We need the cover that hides the ceiling connection of a pendant light and also carries the lamp's weight. Take the ceiling as datum.

- Two bracket ears stand opposite each other, their faces 88.2 mm from the centre axis and their corners at 88.5 mm. Each has an M4 thread 11 mm below the ceiling. The ears end 20 mm down.
- The lamp hangs on a steel washer, 44 mm across and 5 mm thick, that is silver-brazed inside to the cover's floor, with its underside 82 mm down. It takes the earth screw, so the braze also earths the cover. A 16 mm round swivel plug comes up through the floor until its shoulder meets this washer, and a nut on its M13 thread above the washer holds it there.
- Coiled wires need a free radius of 62 mm down to 45 mm, and 38 mm down to 60 mm.

The test load is 320 N, straight down. The cover is in full view in a dry room, and must hide a 120 mm ceiling opening. The shop has no deep-drawing press. 1,500 a year.

The cover is a load-bearing shell, so I make it in one piece: DC01 steel sheet, 1 mm thick, spun over a chuck, silver-brazed to the washer, then brass-plated. Spinning wants a shape that never narrows toward the rim, so the profile climbs from the small floor to the rim in coved steps. No inside corner is under 2 mm, two thicknesses.

The rim is 178 mm across inside. That passes the ears' corners with 0.5 mm to spare and covers the opening. It ends 1 mm short of the ceiling, so an uneven ceiling doesn't hold it off its screws.

Two 4.5 mm holes, 10 mm below the rim, take the M4 screws. Each carries 160 N, so the sheet bears 160 / (4 × 1) = 40 MPa. The floor has a 16.4 mm hole that clears the plug, which lets the washer take the load directly. Round the washer's edge the floor sees 320 / (π × 44 × 1) = 2.3 MPa in shear.

Bending governs. The widest flat step runs from 27 to 48 mm radius, and the risers hold both its edges. Its moment is 320 / (2π) × (48² × ln(48 / 27) / (48² − 27²) − 0.5) = 17.4 N·mm per mm, which gives 6 × 17.4 / 1² = 104 MPa. DC01 yields at 140 MPa or more, so the step holds. The sum takes the load as even all round, but two screws carry it, so a first cover must bear the 320 N before the run.

CAD program (OpenSCAD, mm):

```openscad
// Canopy. z = 0 is the inside of its floor, 82 mm below the ceiling, and +z points up to the ceiling.

$fn = 96;
SHELL_FN = 180; // facets around the spun shell
ARC_SAG = 0.02; // how far a facet may stray from a corner's arc

SHELL_T = 1;
CANOPY_R = 89;
// x, y and corner radius
CANOPY = [
    [24, 0, 2], [27, 8, 8], [48, 10, 2], [49.5, 23, 11], [68, 25.5, 2],
    [69, 42, 25], [83, 58, 3], [CANOPY_R, 58, 2], [CANOPY_R, 81]
];
CANOPY_HOLE = 16.4;
RIM_HOLE = 10;

function heading(a, b) = atan2(b.y - a.y, b.x - a.x);

// The unit vector to the outside of a wall that runs at this angle.
function outward(angle) = [sin(angle), -cos(angle)];

// The arc that rounds a corner, moved outward by distance.
function corner_arc(before, corner, after, radius, distance) =
    let (
        a1 = heading(before, corner),
        a2 = heading(corner, after),
        turn = a2 - a1,
        bend = sign(turn) * radius,
        centre = corner - outward((a1 + a2) / 2) * bend / cos(turn / 2),
        steps = ceil(abs(turn) / (2 * acos(1 - ARC_SAG / radius)))
    )
    [for (i = [0:steps]) centre + (bend + distance) * outward(a1 + turn * i / steps)];

// The inside of a spun shell, from its axis to its rim, moved outward by distance.
function wall_line(profile, distance = 0) =
    let (
        corners = concat([[0, 0]], [for (p = profile) [p.x, p.y]]),
        last = len(corners) - 1
    )
    [
        corners[0] + distance * outward(heading(corners[0], corners[1])),
        for (i = [1:last - 1])
            each corner_arc(corners[i - 1], corners[i], corners[i + 1], profile[i - 1][2], distance),
        corners[last] + distance * outward(heading(corners[last - 1], corners[last]))
    ];

function reversed(points) = [for (i = [len(points) - 1:-1:0]) points[i]];

module make_shell(profile, thickness, hole) {
    inside = wall_line(profile);
    outside = reversed(wall_line(profile, thickness));

    difference() {
        rotate_extrude($fn = SHELL_FN)
            polygon(concat(inside, outside));
        cylinder(h = 4 * thickness, d = hole, center = true);
    }
}

module canopy() {
    difference() {
        make_shell(CANOPY, SHELL_T, CANOPY_HOLE);
        translate([0, 0, CANOPY[len(CANOPY) - 1].y - RIM_HOLE])
            rotate([0, 90, 0])
                cylinder(h = 2 * (CANOPY_R + 2 * SHELL_T), d = 4.5, center = true);
    }
}

canopy();
```
